A waiter robot wears a red bow tie on its formed plastic neck, as part of its figure. The neck is oval: 127 mm wide and 105 deep at 10 mm below the tie's middle, 111 by 103 at 11 mm above it. The tie goes on from the front once the neck is in place. Above its middle it has 44 mm of height to the head, below it 68 mm to a screen. Guests will tug at it, with up to 60 N, and it must not come off or show its fixing. At 150 robots a year, one each, it should need no tool of its own.

With no tool allowed and a shape that is sculpted in front and fitted to an oval behind, sintered nylon is the natural choice. It is painted red afterwards.

The fixing is a collar, 24 mm high and 3 mm thick, that follows the neck's taper with a 0.2 mm glue gap. It stops just ahead of the neck's widest line, so the tie slides on from the front, and it still gives roughly 160 mm of bonded length. That spreads a 60 N tug over nearly 4,000 mm².

The wings are 15 mm thick with 6 mm rounded front edges. Their backs are hollowed 8 mm deep, leaving about 7 mm in front and at the rim, which saves powder and weight. A ball of 10 mm radius forms the knot. From under it, a tapering groove runs out into each wing as a pleat, to about 36 mm from the middle, open to the front so that paint reaches it and powder brushes out.

The part in FreeCAD (millimetres):

```python
"""Bow tie, as it sits on the robot: Z is the height above the floor, with the tie's middle at 1289, and the front is -Y."""

import math
import FreeCAD as App
import Part
from FreeCAD import Vector

DRAFT = math.tan(math.radians(3))
BOND = 0.2
SIDES = (1, -1)  # the robot's left is +x, and comes first
FULLNESS = 2.4
WAIST = 868
TORSO_WALL = 2
TORSO_GAP = 0.5
TORSO_ROWS = [(830, 128, 99, 99, FULLNESS), (WAIST, 125, 96, 96, FULLNESS), (900, 123, 94, 93, FULLNESS), (933, 126, 95, 93, 2.4), (970, 135, 99, 95, 2.5),
              (1010, 145, 107, 98, 2.6), (1050, 156, 120, 101, 2.7), (1087, 163, 128, 102, 2.8), (1130, 171, 119, 101, 3), (1180, 176, 99, 95, 3),
              (1215, 176, 81, 84, 3), (1234, 175, 71, 74, 2.9), (1245, 165, 64, 67, 2.7), (1252, 138, 60, 62, 2.5), (1258, 108, 57, 59, 2.3),
              (1266, 82, 56, 57, 2.1), (1279, 66, 55, 55, 2), (1300, 58, 54, 54, 2), (1322, 56, 53, 53, 2), (1360, 54, 51, 51, 2)]
TIE_WING = [(0, 1307), (49, 1324), (51, 1290), (59, 1258), (40, 1247), (0, 1267)]
TIE_Z, TIE_Y, TIE_THICK, TIE_BAND = 1289, 64, 15, (1277, 1301)
PLEAT, PLEAT_LIFT = (5, 0.2, 38), 0.5  # a cone's two radii and length; its axis lies just ahead of the wing's face, so that the groove is open to its tip


def blend(rows, count):
    """Rows at even steps, on curves that pass through the given ones and never overshoot them."""
    steps = [math.dist(a[:-1], b[:-1]) for a, b in zip(rows, rows[1:])]
    rates = [[(v - u) / h for u, v in zip(a, b)] for a, b, h in zip(rows, rows[1:], steps)]
    slopes = [rates[0], *([2 * p * q / (p + q) if p * q > 0 else 0 for p, q in zip(a, b)] for a, b in zip(rates, rates[1:])), rates[-1]]
    out = []
    for i in range(count):
        s, k = i * sum(steps) / (count - 1), 0
        while k < len(steps) - 1 and s > steps[k]:
            s, k = s - steps[k], k + 1
        t, h = s / steps[k], steps[k]
        out.append(tuple((1 + 2 * t) * (1 - t) ** 2 * a + t * (1 - t) ** 2 * h * p + t * t * (3 - 2 * t) * b + t * t * (t - 1) * h * q
                         for a, b, p, q in zip(rows[k], rows[k + 1], slopes[k], slopes[k + 1])))
    return tuple(out)


def upright(rows):
    """Rows of a body that is symmetric about its middle, in the form that arch() reads: both ends of the row, depth to the front, depth to the back, fullness."""
    return [(half, z, -half, z, *rest) for z, half, *rest in rows]


def arch(row, half, count, draft=DRAFT):
    """Points at even steps along an arch across the parting plane. Fullness 2 is an ellipse, 4 nearly square; the legs lean by the draft."""
    ax, ay, bx, by, depth, n = *row[:4], row[4 + half], row[6]
    middle, span = Vector(ax + bx, ay + by, 0) / 2, Vector(ax - bx, ay - by, 0) / 2
    length = span.Length
    along = span / length
    lean, turns = draft * depth / length, [k * math.pi / 240 for k in range(241)]
    rise = [math.sin(t) ** (2 / n) if 0 < k < 240 else 0 for k, t in enumerate(turns)]
    fine = [((1 - lean * r) * length * math.copysign(abs(math.cos(t)) ** (2 / n), math.cos(t)), depth * r) for t, r in zip(turns, rise)]
    run = [0]
    for a, b in zip(fine, fine[1:]):
        run.append(run[-1] + math.dist(a, b))
    points = []
    i = 0
    for k in range(count):
        s = run[-1] * k / (count - 1)
        while i < len(run) - 2 and run[i + 1] <= s:
            i += 1
        across, up = (a + (b - a) * (s - run[i]) / (run[i + 1] - run[i]) for a, b in zip(fine[i], fine[i + 1]))
        points.append(middle + along * across + Vector(0, 0, up))
    return points


def rings(rows, inset, across=19):
    """For each row of an upright body, the points round both halves, moved in by inset."""
    grid = [[Vector(p.x, -p.z, p.y) for p in arch(row, 0, across)[:-1]] + [Vector(-p.x, p.z, p.y) for p in arch(row, 1, across)[:-1]] for row in rows]
    return [[p + (ring[(j + 1) % len(ring)] - ring[j - 1]).cross(grid[min(i + 1, len(grid) - 1)][j] - grid[max(i - 1, 0)][j]).normalize() * inset
             for j, p in enumerate(ring)] for i, ring in enumerate(grid)]


def loop(points):
    curve = Part.BSplineCurve()
    curve.interpolate(Points=points, PeriodicFlag=True, Parameters=[float(k) for k in range(len(points) + 1)])
    return Part.Wire([curve.toShape()])


def trunk(rows, inset, low, high):
    """Both halves of an upright body as one solid between two heights, its skin moved in by inset."""
    first = max(i for i, row in enumerate(rows) if row[1] < low - 5)
    last = min(i for i, row in enumerate(rows) if row[1] > high + 5)
    grid = rings(rows, inset)[first:last + 1]
    for i in (0, -1):
        grid[i] = [Vector(p.x, p.y, rows[(first, last)[i]][1]) for p in grid[i]]
    solid = Part.makeLoft([loop(ring) for ring in grid], True, False, False, 8)
    return solid.common(Part.makeBox(600, 600, high - low, Vector(-300, -300, low)))


def both_sides(half):
    """A closed outline from its right half."""
    return [*half, *((-x, y) for x, y in half[::-1] if x)]


def wing_face(radius, inset=0):
    """The wings' outline at the back of the tie, its corners rounded by radius and then all of it moved in by inset."""
    corners = [Vector(x, -TIE_Y, z) for x, z in both_sides(TIE_WING)]
    arcs = []
    for a, p, b in zip(corners[-1:] + corners[:-1], corners, corners[1:] + corners[:1]):
        u, v = (p - a).normalize(), (b - p).normalize()
        turn = u.getAngle(v) / 2
        inward = (v - u).normalize()
        centre = p + inward * (radius / math.cos(turn))
        reach = radius * math.tan(turn)
        # the outline runs clockwise as seen from the front; outer corners tighten as it moves in, inner ones widen
        scale = (radius - inset if u.cross(v).y > 0 else radius + inset) / radius
        arcs.append([centre + (q - centre) * scale for q in (p - u * reach, centre - inward * radius, p + v * reach)])
    edges = []
    for (start, middle, end), following in zip(arcs, arcs[1:] + arcs[:1]):
        if (end - start).Length > 1e-6:
            edges.append(Part.Arc(start, middle, end).toShape())
        edges.append(Part.LineSegment(end, following[0]).toShape())
    return Part.Face(Part.Wire(edges))


TORSO = blend(upright(TORSO_ROWS), 56)

skin = TORSO_WALL + TORSO_GAP - BOND
tie = wing_face(7).extrude(Vector(0, -TIE_THICK, 0))
tie = tie.makeFillet(6, [e for e in tie.Edges if abs(e.CenterOfMass.y + TIE_Y + TIE_THICK) < 1e-4])
for side in SIDES:
    tie = tie.cut(Part.makeCone(*PLEAT, Vector(0, -TIE_Y - TIE_THICK - PLEAT_LIFT, TIE_Z), Vector(side, 0, 0)))
tie = tie.fuse(Part.makeSphere(10, Vector(0, -TIE_Y - TIE_THICK + 4, TIE_Z))).removeSplitter()
tie = tie.cut(wing_face(7, 7).extrude(Vector(0, 7 - TIE_THICK, 0)))
tie = tie.fuse(trunk(TORSO, skin - 3, *TIE_BAND))
tie = tie.fuse(Part.makeBox(24, 24, 18, Vector(-12, -TIE_Y + 2 - 12, TIE_Z - 9))).removeSplitter()
tie = tie.cut(trunk(TORSO, skin, TIE_BAND[0] - 2, TIE_BAND[1] + 2))
tie = tie.cut(Part.makeBox(200, 100, 100, Vector(-100, -6, TIE_Z - 50)))

result = tie.removeSplitter()
Part.show(result)
```
